- Closes the open end of a robot's round hip barrel, and holds the bearing that steadies the leg opposite its drive.
- Datum: the barrel's end face and axis.
- Barrel: 89 mm outside, with an 85 mm seat 6 mm deep, then a ledge down to 83 mm. Two holes countersunk for M2 pass the wall round the seat, 3.4 mm behind the end face and 110° apart.
- Bearing: 15 × 24 × 5 mm, on the axis, its outer face level with the end face. The leg's 15 mm journal enters it from outside.
- The leg's fork swings past 1 mm in front of the end face, so nothing may stand out.
- Technicians must get it out to reach the drive's plugs behind it, with no access from inside.
- Load: a landing at three times 43 kg on one leg, 1.3 kN, taken as wholly radial on this bearing.
- Needed: 800 a year.

A plain disc, 84.97 mm across and 6 mm thick, fills the seat with 0.03 mm of play and ends flush. It is turned from 6061 and anodised.

The bearing's pocket is 5 mm deep. Behind it a 1 mm lip, open to 21 mm, stops the outer ring. The landing presses on 24 × 5 = 120 mm², about 11 MPa, which is little for this alloy.

Beside the seat the barrel's wall is only 2 mm thick, too thin for screws along the axis. So two M2 threads are drilled into the cap's rim, for countersunk screws through the wall. A close-fitting disc with no edge to grip would be hard to remove; two M4 threads right through it, 40 mm apart, take puller screws.

CAD program (build123d, mm):

```python
"""Hip barrel cap."""

import math
from collections import namedtuple
from build123d import *

def two(**sizes):
    """Two sets of sizes with the same names."""
    return [namedtuple("Sizes", sizes)(*column) for column in zip(*sizes.values())]


RING_FIT = 0.01
SLIDE = 0.03  # play of the cap in the barrel's seat
LEAD_IN = 0.3
PITCH = {2: 0.4, 3: 0.5, 4: 0.7, 5: 0.8, 6: 1, 8: 1.25}
CLEARANCE = {2: 2.2, 3: 3.4, 4: 4.5, 5: 5.5, 6: 6.6}
SUNK_HEAD = {2: 4.48, 3: 6.72, 4: 8.96, 5: 11.2}  # ISO 10642
LARGE, SMALL = two(
    name=("Large", "Small"), outside=(82, 60), head=(82, 60), face=(-5, -4.5), land=(-66, -58), drop=(0, 0),  # land: the rear cap's outer face
    bolt=(4, 3), bolts=(12, 6), bolt_circle=(74.5, 53.5), pilot=(62, 42), lock_thread=(67, 47),
    flange=(56, 36), screw=(5, 4), screw_circle=(39, 23), screw_start=(0, 90), web=(5, 4), mouth=(20, 14),
    dowel=(4, 3), dowel_circle=(46, 29), dowel_angles=((210, 330), (0, 180)),
    roller=((50, 66, 8), (30, 46, 8)), roller_top=(-9.5, -8.5), shoulder=(61, 41),  # the 30 mm bore is made to order
    gear_module=(0.9, 0.7), ring=(76, 55), ring_top=(-20, -18.5), ring_pins=(4, 2), ring_pin=(6, 4), planet_angles=((30, 150, 270), (60, 180, 300)),
    cage=(59, 39.5), cage_circle=(36, 22), cage_screw=((5, 10), (4, 8)), stud=(6, 4), planet_pin=(8, 5),
    second_stage=((-29.5, -21), (-25.5, -19.5)), first_stage=((-36.2, -33.2), (-32, -29.2)),
    shield=(-36.5, -32.4), ball=((15, 24, 5), (12, 21, 5)), sun_sleeve=(12, 9.5), tube=(9, 7), tube_ball=((9, 14, 3), (7, 11, 3)),
    stator=(78, 56), air_gap=(60, 40), rotor_bore=(50, 34), stack=((-59.5, -40.5), (-51.5, -36.5)),
    driver=(72, 55), driver_screws=(((64, 30), (64, 150), (56, 237), (56, 303)), ((49, 70), (49, 210), (49, 330))), socket_mouth=(10.5, 4.5),
    pin_circle=(66, 50), phase_angles=((204, 270, 336), (241, 270, 299)), phase_pin=(2, 1.3), pin_hole=(6, 4.8),
    rated=(45, 16), peak=(145, 50), rpm=(256, 336),
)


def blend(module, other, *names, **sizes):
    """A module that takes the named sizes from the other one."""
    return module._replace(**{name: getattr(other, name) for name in names}, **sizes)


HIP_YAW = blend(SMALL, LARGE, "face", "bolt", "bolts", "screw", "screw_circle", "screw_start", "mouth", "dowel", "dowel_circle", "dowel_angles", "roller_top", name="Hip yaw",
                head=102, bolt_circle=94.5, pilot=82, lock_thread=87, flange=76, roller=(70, 86, 8), web=9, shoulder=51, drop=5)
HIP, SHOULDER = two(
    name=("Hip", "Shoulder"), module=(LARGE, SMALL), roll=("hip roll", "shoulder roll"), yaw=("hip yaw", "arm yaw"),
    barrel=(89, 68), stub=(87, 67), gap=(48, 39), front=(70, 51), back=(-64, -51), cap=(68, 52), hatch=(53, 35), parting=(10, 0),
    tie_post=((30.5, 16), (23, 36)),  # on the barrel's web: how far behind the pitch axis, and its length
    pull_dowel=((16, 2.5, 6), (12, 2, 4)),  # length, thread and its depth
    yaw_module=(HIP_YAW, SMALL), end_screws=((35, 145), (55, 125)), cap_screws=(59, 43), lid=(2, 0),  # the hip's trunnion screws lie under a plain lid
)
PATCH_CORNER = 21
BARREL_CAP, BARREL_SCREW_Z, PULLER_CIRCLE = 6, -3.4, 40
SUPPORT = LARGE.ball  # bearing 6802 opposite each fork's output
Z = Vector(0, 0, 1)
CUT = Mode.SUBTRACT


def polar(diameter, angle):
    return diameter / 2 * math.cos(math.radians(angle)), diameter / 2 * math.sin(math.radians(angle))


def both_sides(points):
    """A closed outline from its half, mirrored in the first coordinate."""
    return [*points, *((-u, v) for u, v in reversed(points))]


def outline(points, plane=Plane.XY, radius=0):
    """A polygon on the plane, facing as the plane does, with rounded corners."""
    turn = sum(a[0] * b[1] - a[1] * b[0] for a, b in zip(points, [*points[1:], points[0]]))
    face = Face(Wire.make_polygon(points if turn > 0 else points[::-1]))
    return plane * (face.fillet_2d(radius, face.vertices()) if radius else face)


def top_view(points, z0, z1, radius=0):
    """An outline in (x, y), extruded from z0 to z1."""
    return Solid.extrude(outline(points, Plane.XY.offset(z0), radius), Z * (z1 - z0))


def block(x0, x1, y0, y1, z0, z1):
    return Solid.make_box(abs(x1 - x0), abs(y1 - y0), abs(z1 - z0), Plane((min(x0, x1), min(y0, y1), min(z0, z1))))


def lathe_profile(outside, inside=(), lead_in=LEAD_IN):
    """The half section (r, z) of a round piece. Both lists hold (diameter, z) from the top down; outer corners are chamfered."""
    ring = [Vector(d / 2, z) for d, z in (*outside, *reversed(inside or [(0, outside[0][1]), (0, outside[-1][1])]))]
    points = []
    for before, corner, after in zip(ring[-1:] + ring, ring, ring[1:] + ring[:1]):
        a, b = corner - before, after - corner
        sharp = corner.X > 0 and a.normalized().cross(b.normalized()).Z < -0.95 and min(a.length, b.length) > 2.4 * lead_in
        points += [corner - a.normalized() * lead_in, corner + b.normalized() * lead_in] if sharp and lead_in else [corner]
    return [(p.X, p.Y) for p in points]


def steps(top, *lengths):
    """(diameter, z) corners of a stepped shaft or bore; each step is its diameter and the z where it ends."""
    starts = [top, *(z for _, z in lengths)]
    return [corner for (d, z), start in zip(lengths, starts) for corner in ((d, start), (d, z))]


def half_section(profile):
    return outline(profile, Plane.XZ)


def facing(origin, way, up=None):
    """A plane at the origin that looks along the way, with its y toward up."""
    return Plane(origin, x_dir=Vector(up).cross(Vector(way)), z_dir=way) if up else Plane(origin, z_dir=way)


def on(plane, x=0, y=0, z=0, flip=False):
    """The plane moved in its own coordinates, and turned over about its y if flipped."""
    way = -1 if flip else 1
    return Plane(plane.from_local_coords((x, y, z)), x_dir=plane.x_dir * way, z_dir=plane.z_dir * way)


Cut = namedtuple("Cut", "kind at d depth above length", defaults=(0, 0))


def drilled_depth(cut):
    """How deep the drill's full diameter goes under a thread or a reamed hole."""
    return cut.depth + (2 * PITCH[cut.d] if cut.kind == "tap" else 0.8)


def cutter(cut):
    """The room that a machined feature leaves."""
    kind, at, d, depth, above, length = cut
    r, top = d / 2, above + 0.01
    if kind == "slot":
        edges = [Edge.make_line((r, 0), (r, length)), Edge.make_three_point_arc((r, length), (0, length + r), (-r, length)),
                 Edge.make_line((-r, length), (-r, 0)), Edge.make_three_point_arc((-r, 0), (0, -r), (r, 0))]
        return on(at, z=-depth) * Solid.extrude(Face(Wire(edges)), Z * (depth + top))
    if kind == "flank":
        return at * block(-length / 2, length / 2, -d, 0, -depth, top)
    if kind == "recess":
        return on(at, z=-depth) * top_view(both_sides([(r, length / 2), (r, -length / 2)]), 0, depth + top, PATCH_CORNER)
    if kind == "sunk":
        head, shank = SUNK_HEAD[d] / 2, CLEARANCE[d] / 2
        wall = [(head + top, top), (shank, shank - head), (shank, -depth), (0, -depth)]
    elif kind in ("tap", "ream"):
        core, floor = (d - (PITCH[d] if kind == "tap" else 0.2)) / 2, -drilled_depth(cut)
        wall = [(r, top), (r, -depth), (core, -depth), (core, floor), (0, floor - core * math.tan(math.radians(20)))]
    elif kind == "seat" and not above:
        wall = [(r + LEAD_IN + top, top), (r, -LEAD_IN), (r, -depth), (0, -depth)]
    else:
        wall = [(r, top), (r, -depth), (0, -depth)]
    return at * Solid.revolve(half_section([(0, top), *wall]), 360, Axis.Z)


def machine(cuts):
    """Takes the features out of the part that is being built, kind by kind."""
    for kind in dict.fromkeys(cut.kind for cut in cuts):
        add([cutter(cut) for cut in cuts if cut.kind == kind], mode=CUT)


def radial(diameter, angle, z):
    """A plane on a cylinder about Z that looks outward."""
    return facing((*polar(diameter, angle), z), polar(2, angle), Z)


def barrel_cap_profile(j):
    return lathe_profile(steps(0, (j.module.outside + 3 - SLIDE, -BARREL_CAP)), steps(0, (SUPPORT[1] - RING_FIT, -SUPPORT[2]), (SUPPORT[1] - 3, -BARREL_CAP)))


def puller_cuts():
    return [Cut("tap", on(Plane.XY, *polar(PULLER_CIRCLE, a)), 4, BARREL_CAP + 1.5) for a in (0, 180)]


def barrel_cap_taps(j):
    return [Cut("tap", radial(j.module.outside + 3 - SLIDE, a, BARREL_SCREW_Z), 2, 4.8) for a in j.end_screws]


j = HIP
profile = barrel_cap_profile(j)
cuts = puller_cuts() + barrel_cap_taps(j)

with BuildPart() as part:
    revolve(half_section(profile), Axis.Z)
    machine(cuts)

result = part.part
```
